A hollow ceramic plunger, 10 mm in bore and 48 mm long, has to be clamped to its steel base from the water end and kept dry inside at up to 350 bar. Counting back from the face that presses on the plunger's 10.2 × 14 × 1 mm copper sealing ring, the base's M6 thread starts at 46.5 mm and is 19 mm deep, and an 8 × 1.2 mm O-ring with a 1.2 mm thick back-up ring must seal in the plunger's bore as a second barrier. Ahead of that face there is 7.5 mm of room in a 20 mm chamber, the plunger is pulled back with about 0.5 kN 1,450 times a minute in water of up to 60 °C, and 12,000 pieces a year are wanted.

Constant contact with water asks for stainless steel. At 12,000 a year a 304 screw is cold headed from wire, with its thread and groove rolled, then passivated.

The head is a 13 mm hexagon 5 mm high. Its corners reach 15 mm, clear of the 20 mm chamber, and 2.5 mm remains ahead of it.

Behind the head a 9.8 mm land fills the plunger's bore to within 0.1 mm all round. The groove in it is 8 mm across, so the 1.2 mm O-ring is squeezed into 1 mm, or 17%. At 3 mm wide it also takes the back-up ring, on the side away from the water.

The shank then tapers to 6 mm. Its long thin length stretches when tightened, so the clamping survives a little settling of the copper. The screw is 63 mm long and enters the base by 16.5 mm, more than two and a half diameters.

The model, in FreeCAD:

```python
"""Tension screw."""

import math

import FreeCAD as App
import Part
from FreeCAD import Vector

SLEEVE_BORE = 10
TENSION_L = 63
TENSION_AF = 13
TENSION_HEAD = 5
TENSION_LAND = 3
TENSION_GROOVE = 3
TENSION_GROOVE_D = 8


def turned(profile):
    """A solid of revolution about z, from (radius, z) corners."""
    points = [Vector(x, 0, z) for x, z in profile]
    face = Part.Face(Part.makePolygon(points + points[:1]))
    return face.revolve(Vector(0, 0, 0), Vector(0, 0, 1), 360)


TENSION_R, TENSION_NECK = SLEEVE_BORE / 2 - 0.1, TENSION_LAND + TENSION_GROOVE + 2

r, groove = TENSION_R, TENSION_GROOVE_D / 2
corner_r = TENSION_AF / 2 / math.cos(math.pi / 6)
corners = [
    Vector(corner_r * math.cos(i * math.pi / 3), corner_r * math.sin(i * math.pi / 3), 0)
    for i in range(6)
]
head = Part.Face(Part.makePolygon(corners + corners[:1])).extrude(Vector(0, 0, TENSION_HEAD))
screw = head.fuse(turned([
    (0, 0),
    (r, 0),
    (r, -TENSION_LAND),
    (groove, -TENSION_LAND),
    (groove, -TENSION_LAND - TENSION_GROOVE),
    (r, -TENSION_LAND - TENSION_GROOVE),
    (r, -TENSION_NECK),
    (3, -TENSION_NECK - 4),
    (3, 0.6 - TENSION_L),
    (2.4, -TENSION_L),
    (0, -TENSION_L),
])).removeSplitter()

result = screw
Part.show(result)
```
